A mopping robot pumps water into a long open channel on its mop plate, from which small holes wet the cloth. The channel needs a lid that also connects it to the water bin above.

Datum: the top of the channel's walls, at the middle of its length.

- The channel is ABS, a straight slot with round ends: 190 × 9 mm outside, walls about 1.5 mm thick.
- The lid is never removed and must be watertight, or the water will not reach all the holes.
- Water arrives 88.5 mm from the middle, through a silicone sleeve in the bin's underside: 5.1 mm bore, from 3.2 to 10 mm above the datum. The plate is pushed on and pulled off by hand, straight up and down.
- The bin's underside is 3 mm above the datum.
- Flow is 3 ml/min of tap water.
- Make 50,000 a year.

A permanent watertight joint to an ABS channel suggests the same plastic and a weld, so the cover is an ABS moulding.

Its plate follows the channel's outline, 190 × 9 mm, and is 1.4 mm thick, leaving 1.6 mm of air under the bin. A low rib below, 0.8 mm high, drops just inside the channel's walls. It places the cover for welding and keeps it from shifting. A flat underside on the flat tops of the walls gives an ultrasonic weld no edge to melt first, and may leak. So the underside has a pointed ridge all round, 0.3 mm high and 0.6 mm wide at its foot, 0.75 mm in from the plate's edge, where it meets the middle of the walls. The weld melts it into a film less than 0.1 mm thick, so the air under the bin stays above 1.5 mm.

The inlet is a hollow spigot, 5.6 mm across at its foot and 6.6 mm high. It enters the silicone sleeve by nearly 5 mm and stretches its 5.1 mm bore, so it seals without a clamp and still pulls off by hand. The draft makes its tip slimmer, and a 0.3 mm chamfer helps it find the sleeve.

The passage is 2.6 mm wide at the channel and narrows slightly upward, so its core pin draws from below. The wall round it is about 1.5 mm.

CAD program (build123d, mm):

```python
"""Channel cover, drawn in its place on the robot: z is up, and the brief's datum lies at (0, 116, 9.4)."""

from math import acos, atan2, cos, degrees, hypot, radians, sin
from build123d import *

SIDES = (1, -1)  # left, right
LEAD_IN = 0.3
BIN_Z = 12.4
NOZZLE = (-88.5, 116)
CHANNEL = (190, 9)
CHANNEL_TOP = 9.4


def polar(centre, r, angle):
    return centre[0] + r * cos(radians(angle)), centre[1] + r * sin(radians(angle))


def disc(at, d):
    return Face(Wire.make_circle(d / 2, Plane((*at, 0))))


def wrap(*circles):
    """The outline of a band drawn round (centre, radius) circles, given anticlockwise."""
    pairs = list(zip(circles, [*circles[1:], circles[0]]))
    leave = [degrees(atan2(b[1] - a[1], b[0] - a[0]) - acos((ra - rb) / hypot(b[0] - a[0], b[1] - a[1]))) for (a, ra), (b, rb) in pairs]
    edges = []
    for k, ((a, ra), (b, rb)) in enumerate(pairs):
        sweep = (leave[k] - leave[k - 1]) % 360
        edges.append(Edge.make_three_point_arc(*[polar(a, ra, leave[k - 1] + sweep * t) for t in (0, 0.5, 1)]))
        edges.append(Edge.make_line(polar(a, ra, leave[k]), polar(b, rb, leave[k])))
    return Face(Wire(edges))


def oblong(at, length, width):
    return wrap(*[((at[0] + s * (length - width) / 2, at[1]), width / 2) for s in SIDES])


def drawn(outlines, start, end, draft=None):
    """Outlines extruded from z = start to end, true to size at the start and drafted toward the end: 1 degree, 0.6 if deep."""
    if draft is None:
        draft = 1 if abs(end - start) < 15 else 0.6
    solids = []
    for outline in outlines if isinstance(outlines, list) else [outlines]:
        for face in outline.faces():
            solid = Solid.extrude(Pos(Z=start) * face, (0, 0, end - start))
            if draft:
                sides = [f for f in solid.faces() if abs(f.normal_at().Z) < 0.5]
                solid = solid.draft(sides, Plane((0, 0, start), z_dir=(0, 0, end - start)), draft)
            solids.append(solid)
    return solids


def pad(outlines, start, end, draft=None):
    add(drawn(outlines, start, end, draft))


def pocket(outlines, start, end, draft=None):
    add(drawn(outlines, start, end, draft), mode=Mode.SUBTRACT)


def bosses(places, d, start, end, draft=None):
    pad([disc(at, d) for at in places], start, end, draft)


def holes(places, d, start, end, draft=0):
    pocket([disc(at, d) for at in places], start, end, draft)


def pilots(places, d, start, end):
    """Cored holes, d across at the start, with draft."""
    holes(places, d, start, end, 0.6)


def channel_outline(inset):
    return oblong((0, NOZZLE[1]), CHANNEL[0] - 2 * inset, CHANNEL[1] - 2 * inset)


with BuildPart() as cover:
    pad(channel_outline(0), CHANNEL_TOP, CHANNEL_TOP + 1.4, 0)
    pad(channel_outline(1.55) - channel_outline(2.5), CHANNEL_TOP, CHANNEL_TOP - 0.8, 0)
    pad(channel_outline(0.45) - channel_outline(1.05), CHANNEL_TOP, CHANNEL_TOP - 0.3, 40)  # ridge that the weld melts into the channel's walls
    bosses([NOZZLE], 5.6, CHANNEL_TOP + 1.4, BIN_Z + 5)
    chamfer(cover.edges().group_by(Axis.Z)[-1], LEAD_IN)
    pilots([NOZZLE], 2.6, CHANNEL_TOP, BIN_Z + 5)

result = cover.part
```
